- Upright end wall of a patrol robot's welded frame. It holds the outer ends of the suspension pins of one axle.
- Datum: robot centreline x = 0, ground z = 0, and the face toward the axle.
- M8 pins pass at x = ±77, z = 220 and 295 (arms) and x = ±135.2, z = 353.7 (dampers). 12 mm sleeves bear on the datum face.
- Welded neighbours: floor plate above, underside at z = 382.7; a 38 mm square tube on the datum face, centred at z = 144; a shelf on the other face, 208 mm wide, top at z = 128.
- Cables cross near the centreline between z = 200 and 340.
- Loads in braking, at each lower arm pin: 0.9 kN sideways and 0.75 kN along the pin. Each damper pin: 470 N at full upward travel.
- Outdoors, wet. 200 a year.

The load along the pins tries to bend the sheet out of its plane, so a flat plate won't do. I fold a channel from 3 mm S235: a web 198 mm wide with 22 mm flanges, whose outer faces lie 22 mm outside the arm pins. The flanges stand on the shelf and are welded there.

Only the damper pins need more width, so above z = 328 the web spreads to a flat head 308 mm wide. The flanges end 5 mm below it, which gives the bend a relief. In the plane, 900 N on an 8 mm pin in 3 mm sheet is 37 MPa.

A window of 110 x 170 mm passes the cables and leaves 18 mm of metal beside the arm pins' holes. Laser and brake need no tool of their own. The 8.2 mm pin holes are drilled after welding, through the whole frame, because welding would pull them out of line.

The model, in CadQuery:

```python
"""Outer bulkhead. A channel with a wide head for the dampers; its flanges stand on the apron."""

import math
import cadquery as cq

SIDES = (1, -1)  # the robot's left, then its right
MAIN_T = 2.28
PLATE = 3.04
PLATE_R = 3.5  # inside radius on the brake
CARRIER_X = 176
CARRIER_PLATE = 22
ARM_L = 110
PIVOT_X = CARRIER_X + CARRIER_PLATE / 2 - ARM_L
PIVOT_Z = (220, 295)
PIVOT_HOLE = 8.2
DAMPER_AT = 77
DAMPER_L = 135
DAMPER_LEAN = 8
DAMPER_X = PIVOT_X + DAMPER_AT - DAMPER_L * math.sin(math.radians(DAMPER_LEAN))
DAMPER_Z = PIVOT_Z[0] + DAMPER_L * math.cos(math.radians(DAMPER_LEAN))
FLOOR_Z = 385  # top of the main plate
FRAME_TOP = FLOOR_Z - MAIN_T
APRON_Z = 128
OUTER_X, OUTER_Z, OUTER_WEB, OUTER_FLANGE, OUTER_NECK, OUTER_WINDOW = 154, 117, 99, 22, 328, (110, 170, 15)


def pivot_holes():
    """Where the arms' and dampers' pins pass through a bulkhead, as (x, z)."""
    return [(side * x, z) for side in SIDES for x, z in [*((PIVOT_X, z) for z in PIVOT_Z), (DAMPER_X, DAMPER_Z)]]


web, relief = OUTER_WEB - PLATE - PLATE_R - 2, 5
half = [(web, OUTER_Z), (web, OUTER_NECK), (OUTER_X, OUTER_NECK), (OUTER_X, FRAME_TOP)]
channel_h = OUTER_NECK - relief - APRON_Z

hollow = (
    cq.Workplane("XY", origin=(0, PLATE, APRON_Z))
    .box(2 * (OUTER_WEB - PLATE), OUTER_FLANGE - PLATE, channel_h, centered=(True, False, False))
    .edges("|Z and <Y")
    .fillet(PLATE_R)
)
channel = (
    cq.Workplane("XY", origin=(0, 0, APRON_Z))
    .box(2 * OUTER_WEB, OUTER_FLANGE, channel_h, centered=(True, False, False))
    .edges("|Z and <Y")
    .fillet(PLATE_R + PLATE)
    .cut(hollow)
)

width, height, corner_r = OUTER_WINDOW
window = (
    cq.Workplane("XZ", origin=(0, 0, 265))
    .rect(width, height)
    .extrude(-PLATE)
    .edges("|Y")
    .fillet(corner_r)
)
pins = cq.Workplane("XZ").pushPoints(pivot_holes()).circle(PIVOT_HOLE / 2).extrude(-PLATE)

bulkhead = (
    cq.Workplane("XZ")
    .polyline([*half, *[(-u, v) for u, v in reversed(half)]])
    .close()
    .extrude(-PLATE)
    .edges("|Y")
    .fillet(2)
    .union(channel)
    .cut(window)
    .cut(pins)
)

result = bulkhead
```
